- Keeps blown sand out of a loader's equipment bay, between a steel side frame and its removable panel. One is needed on each side of the machine.
- Datum: where the frame's front edge meets the floor; x to the rear, z up.
- Frame: front edge leaning forward by 30°, top at z = 407, flat back to about x = 349, where a bend begins. A weld runs along the floor.
- Frame window: z = 47 to 374, rear edge at x = 325, front edge 45 mm behind the frame's, measured level.
- M8 screws at (-209, 394), (68, 394), (338, 394), (338, 210), (338, 25), (175, 25), (11, 25) and (-99, 210), each with a spacer washer 14 mm across and 2 mm thick.
- Panel opened often; sun, -10 to 55 °C.
- 80 a year.

A panel that comes off often needs a seal that springs back. Closed-cell EPDM foam does, and it stands sun and heat. It is 3 mm thick and the spacer washers stop it at 2 mm, so every refit gives the same squeeze.

The gasket covers the flat of the frame round its window. It starts 4 mm above the floor to clear the weld, and ends at x = 349, where the frame begins to bend; foam carried round the bend would lift. That leaves strips 33 mm wide at the top, 43 at the bottom and 24 at the rear.

With the screws out, nothing else holds the gasket to the upright frame, so it is glued there with a thin coat of contact adhesive that suits EPDM and paint. Eight 14 mm holes place the washers, which are glued to the frame too, so they don't drop when the panel is off. In the narrow rear strip at least 4 mm of foam remains beside each hole.

Both faces are alike, so one laser-cut shape fits left and right. The glue is therefore brushed on at fitting: foam bought with a sticky back would need a left and a right.

The model, in FreeCAD:

```python
"""Side gasket, drawn flat: x to the rear, y up (the brief's z), thickness along z. The brief's datum lies at x = 202.9, y = 158."""

import math
import FreeCAD as App
import Part
from FreeCAD import Vector

FLOOR_Z = 150
FLOOR_T = 8
FLOOR_TOP = FLOOR_Z + FLOOR_T
PANEL_T = 3
LID_Z = 567
HOUSING_FRONT = -35
SLANT = 30
GASKET_T = 3
LID_GAP = 2
TOP_T = 6
SPACERS = {6: 12, 8: 14}
TOP_Z = LID_Z - LID_GAP - TOP_T
SCREW_ROWS = (552, 368, 183)


def slant_x(z):
    """The housing's slanted front edge at a height."""
    return HOUSING_FRONT + (LID_Z + PANEL_T - z) * math.tan(math.radians(SLANT))


def outline(*points):
    """A polygon (x, y) whose corners with a third number are rounded to that radius."""
    corners = []
    for before, at, after in zip(points[-1:] + points, points, points[1:] + points[:1]):
        corner = Vector(at[0], at[1], 0)
        radius = (*at, 0)[2]
        back = (Vector(before[0], before[1], 0) - corner).normalize()
        ahead = (Vector(after[0], after[1], 0) - corner).normalize()
        half = back.getAngle(ahead) / 2
        inward = (back + ahead).normalize()
        setback = radius / math.tan(half)
        middle = corner + inward * (radius / math.sin(half) - radius)
        corners.append((radius, corner + back * setback, middle, corner + ahead * setback))
    edges = []
    for (radius, start, middle, end), following in zip(corners, corners[1:] + corners[:1]):
        if radius:
            edges.append(Part.Arc(start, middle, end).toShape())
        edges.append(Part.LineSegment(end, following[1]).toShape())
    return Part.Face(Part.Wire(edges))


SIDE_SCREWS = [(-6, SCREW_ROWS[0]), (271, SCREW_ROWS[0]), *[(541, z) for z in SCREW_ROWS], (378, SCREW_ROWS[2]), (214, SCREW_ROWS[2]), (104, SCREW_ROWS[1])]


def foam_gasket(face, openings, screws, size):
    """Each screw's hole holds a spacer washer."""
    gasket = face.extrude(Vector(0, 0, GASKET_T))
    cuts = [opening.extrude(Vector(0, 0, GASKET_T)) for opening in openings]
    cuts += [Part.makeCylinder(SPACERS[size] / 2, GASKET_T, Vector(x, y, 0)) for x, y in screws]
    return gasket.cut(cuts)


RAIL_TOP, SILL_Z, LINTEL_Z, JAMB_X = TOP_Z + TOP_T, 205, 532, 528


def side_window():
    return outline((slant_x(SILL_Z) + 45, SILL_Z, 15), (JAMB_X, SILL_Z, 5), (JAMB_X, LINTEL_Z, 5), (slant_x(LINTEL_Z) + 45, LINTEL_Z, 15))


bottom, end = FLOOR_TOP + 4, JAMB_X + 24

result = foam_gasket(outline((slant_x(bottom), bottom), (end, bottom), (end, RAIL_TOP), (slant_x(RAIL_TOP), RAIL_TOP)), [side_window()], SIDE_SCREWS, 8)
Part.show(result)
```
